- Closes the inlet end of an evaporator tube round the thin capillary that feeds it with R134a.
- Datum: the evaporator tube's end, which is cut square and faces down. The tube is 316 stainless, 7.94 mm outside and 6.54 mm inside, and runs straight up from there.
- The copper capillary, 2.0 mm outside with a 0.8 mm bore, comes from below on the same axis. Its tip stands 17 mm up inside the tube.
- Both joints are torch-brazed in the cabinet. No filler may reach the capillary's tip.
- Design pressure 10.3 bar; cold and damp outside.
- Yearly need: 2,000.

The gap between a 2 mm capillary and a 6.5 mm bore is too wide for filler to bridge, so a stepped plug has to fill it.

I turn the plug from brass bar, complete in one chucking. Brass cuts quickly, and silver brazing joins it to both copper and stainless steel.

Its spigot is 6.35 mm across and 5 mm long, which leaves a gap of 0.09 mm all round in the tube and draws the filler in. A shoulder of the tube's own 7.94 mm stops it at the tube's end. At 10.3 bar the plug is pushed out with 33.6 mm² × 1.03 = 35 N, which the brazed spigot holds at under 0.5 MPa.

The 2.1 mm bore runs through all 11 mm and guides the capillary straight. The spigot ends 12 mm short of the capillary's tip, so filler that creeps through stays well away from the 0.8 mm opening. A small chamfer leads the spigot in.

The model, in FreeCAD:

```python
"""Capillary adapter."""

import FreeCAD as App
import Part
from FreeCAD import Vector

SOCKET = 6  # depth of a brazed joint
COIL_D = 7.938
PIPE_D = 6.35
CAPILLARY_D = 2
ADAPTER, ADAPTER_BORE = [(PIPE_D / 2 - 0.3, SOCKET - 1), (PIPE_D / 2, SOCKET - 1.3), (PIPE_D / 2, 0), (COIL_D / 2, 0), (COIL_D / 2, -SOCKET)], CAPILLARY_D + 0.1


def turned(*points):
    """Revolves a profile of (radius, z) about z."""
    corners = [Vector(r, 0, z) for r, z in points]
    face = Part.Face(Part.makePolygon(corners + corners[:1]))
    return face.revolve(Vector(0, 0, 0), Vector(0, 0, 1), 360)


adapter = turned((ADAPTER_BORE / 2, ADAPTER[0][1]), *ADAPTER, (ADAPTER_BORE / 2, ADAPTER[-1][1]))

result = adapter
Part.show(result)
```
